Ten of these a year hold down the two rails of a small walking robot, each at the rail's middle, where it lies in a vee on a post. With the top of the rail's waist as datum, the waist is 3 mm wide there and widens to 4 mm at 0.8 mm down. The rail's thicker necks begin 5.8 mm to either side of the middle and rise 1 mm above the datum. The post's head, 10.4 × 5.6 mm, has its top 1.4 mm below the datum and takes one vertical M1.4 screw (head 2.5 mm) through a 1.5 mm hole at the rail's centre. The rail must neither yaw nor lift, and a knock on a foot pushes it lengthwise with 5.6 N. It is used indoors at room temperature.

To stop yaw, the cap must grip the rail's sloping flanks and not just press on its top. Its underside is therefore a notch with the same slope, slightly narrow, so that the flanks touch while the floor is still 0.1 mm clear. The skirts end short of the post's head, so all the screw's force goes into the rail.

The cap is 11.4 mm long in a gap of 11.6 mm, which leaves 0.1 mm at either end. If a lengthwise knock overcomes the grip of the flanks, the rail's hole meets the screw after 0.05 mm, before a neck reaches the cap. At 5.6 mm it is as wide as the post, which leaves cheeks of about 0.7 mm beside the notch. Its top lies within 0.1 mm of flush with the necks, and its upper edges are rounded by 1 mm.

It is printed in resin with the notch away from the supports, so that their marks stay off the gripping faces.

The part in CadQuery (millimetres):

```python
"""Saddle cap. It straddles the rail's waist, and stands 0.1 proud of the neck on either side; Z counts from the notch's floor, 0.1 above the waist's top."""

import cadquery as cq

SNUG = 0.1                          # round a part that is only located
SCREW_CLEAR = 1.5
BLOCK_T = 4
CHEEK_T = 0.8
NECK_W = 4.4
WAIST_W, VEE_W, VEE_H = 2.4, 0.5, 0.8       # a rail block's waist, and the flanks by which post and cap grip it
SADDLE_CAP_L, SADDLE_CAP_W, SADDLE_CAP_T, SADDLE_CAP_R = 11.4, BLOCK_T + 2 * CHEEK_T, (NECK_W - WAIST_W) / 2, 1


def waist_vee(length):
    """The notch for a rail's waist, about the rail's axis. Its floor stays clear: the screw draws the waist onto both flanks, which leave it no yaw."""
    slope, floor = VEE_W / VEE_H, WAIST_W / 2 + SNUG
    mouth_y = BLOCK_T / 2 + (WAIST_W / 2 - VEE_H) * slope
    floor_y = BLOCK_T / 2 - VEE_W - SNUG * slope
    return (
        cq.Workplane("YZ")
        .polyline([(-mouth_y, 0), (mouth_y, 0), (floor_y, -floor), (-floor_y, -floor)])
        .close()
        .extrude(length / 2, both=True)
    )


notch = (
    waist_vee(SADDLE_CAP_L)
    .rotate((0, 0, 0), (1, 0, 0), 180)
    .translate((0, 0, -WAIST_W / 2 - SNUG))
)

cap = (
    cq.Workplane("XY", origin=(0, 0, SNUG - WAIST_W / 2))
    .box(SADDLE_CAP_L, SADDLE_CAP_W, SADDLE_CAP_T + WAIST_W / 2 - SNUG, centered=(True, True, False))
    .edges("|X and >Z")
    .fillet(SADDLE_CAP_R)
    .cut(notch)
    .faces(">Z")
    .workplane(origin=(0, 0, 0))
    .hole(SCREW_CLEAR)
)

result = cap
```
